In a tracked pool robot the rear brush also carries drive from one track to the other. At each end a piece must join brush tube and track wheel and run in the chassis. Distances are outward from the tube's end.

- Tube: bore 36 mm, with two opposite keys inside, 11 mm wide and 2 mm high.
- Bushing: bore 24.7 mm at 29.5 mm, narrowing to 24.3 mm at 49.0 mm. It sits in a 30 mm seat of the chassis, which has a slot 25.4 mm wide, open to the rear, for fitting the brush.
- Wheel: hexagon socket, 19.2 mm across flats at 49.3 mm, narrowing to 18.8 mm at 70.5 mm, held by an ST4.2 x 16 screw through its 2.5 mm end wall.
- The brush must not be able to move out sideways through the seat.
- Torque up to 6.6 N m with the drive stalled; track pull 190 N at 58 mm.
- Sandy, chlorinated water, 60 rpm; 80,000 a year.

One moulding does four jobs in a row: plug, collar, journal and hexagon. Acetal slides well on a plastic bushing and is strong enough for the torque.

The plug enters the tube by 20 mm, with two slots, 11.2 to 11.6 mm wide, over the keys. At 6.6 N m each key takes about 190 N. A flange 48 mm across stops at the tube's end.

The journal is 24 mm at its outer end and widens inward by the mould's draft, as the bushing's bore does, so the play stays at 0.3 mm along its length. As a tube with a 2.6 mm wall it sees about 4 MPa in shear.

The collar is 34 mm across at the seat, wider than its 30 mm. It cannot pass through, and so keeps brush and wheel in the robot.

A core from the tube's side hollows plug, collar and journal to walls of about 2.6 mm. The solid hexagon, 19 mm across flats at its root and 18.6 mm at its end, has a screw hole in its middle and six small cored holes round it, which thin the section against sink marks.

The part in CadQuery (millimetres):

```python
"""Rear adaptor. Its collar is wider than the chassis' seat, so that neither it nor the wheel and bushing on it can leave.

Heights run outward along z from the robot's middle; the tube's end is at 127."""

from math import radians, sqrt, tan
import cadquery as cq

WALL = 2.5
DRAFT = 0.6
PILOT = 3.3


def slope(angle):
    return tan(radians(angle))


def turned(profile):
    """A profile (r, height) revolved about z."""
    return cq.Workplane("XZ").polyline(profile).close().revolve(360, (0, 0, 0), (0, 1, 0))


def peg(d, h0, h1):
    """A round of diameter d at h0 that narrows toward h1: a boss, or the pin that cores a hole."""
    return turned([(0, h0), (d / 2, h0), (d / 2 - abs(h1 - h0) * slope(DRAFT), h1), (0, h1)])


def pilot(d, mouth, floor):
    """A cored screw hole with a lead-in, d across at its mouth."""
    taper = (mouth - floor) * slope(DRAFT)
    return turned([(0, mouth + 1), (d / 2 + 0.4, mouth + 1), (d / 2 + 0.4, mouth), (d / 2, mouth - 0.4),
                   (d / 2 - taper, floor), (0, floor)])


WHEEL_Z = (166, 200)
JOURNAL, THRUST, SEAT, SEAT_END, REAR_HEX = 24, 156.2, 30, 174, 19  # rear adaptor and its bushing
BRUSH_END = 127
TUBE_BORE = 36
TUBE_KEY = 11


def adaptor(journal, shoulder):
    """The keyed plug in a brush tube's end, its flange and its journal, cored from the tube's side."""
    start, r, flange = BRUSH_END - 20, TUBE_BORE / 2, BRUSH_END + WALL
    root = journal / 2 + (shoulder - flange) * slope(0.55)
    body = turned([(r - 3, start), (r - 0.9, start), (r - 0.4, start + 1), (r - 0.2, BRUSH_END), (24, BRUSH_END), (24, flange), (root, flange),
                   (journal / 2, shoulder), (0, shoulder),
                   (0, shoulder - WALL), (journal / 2 - 2.6, shoulder - WALL), (root - 2.6, BRUSH_END), (r - 3.25, BRUSH_END)])
    keys = (
        cq.Workplane("XY", origin=(0, 0, start))
        .pushPoints([(r - 2, 0), (2 - r, 0)])
        .rect(8, TUBE_KEY + 0.6)
        .extrude(BRUSH_END - start, taper=DRAFT)
    )
    return body.cut(keys)


shoulder, end = SEAT_END + 2.3, WHEEL_Z[1] - WALL

hexagon = (
    cq.Workplane("XY", origin=(0, 0, shoulder))
    .polygon(6, 2 * REAR_HEX / sqrt(3))
    .extrude(end - shoulder, taper=DRAFT)
)
bore = cq.Workplane("XY", origin=(0, 0, BRUSH_END)).circle(JOURNAL / 2 - 1).extrude(THRUST - BRUSH_END)
collar = peg(SEAT + 4.6, BRUSH_END + 1, THRUST).cut(bore)

pin = peg(4.2, end, shoulder).val()
pins = cq.Workplane("XY").polarArray(6.6, 0, 360, 6).eachpoint(lambda loc: pin.moved(loc))

result = (
    adaptor(JOURNAL, shoulder)
    .union(hexagon)
    .union(collar)
    .cut(peg(SEAT - 0.6, BRUSH_END - 1, THRUST - WALL))
    .cut(pilot(PILOT, end, shoulder))
    .cut(pins)
)
```
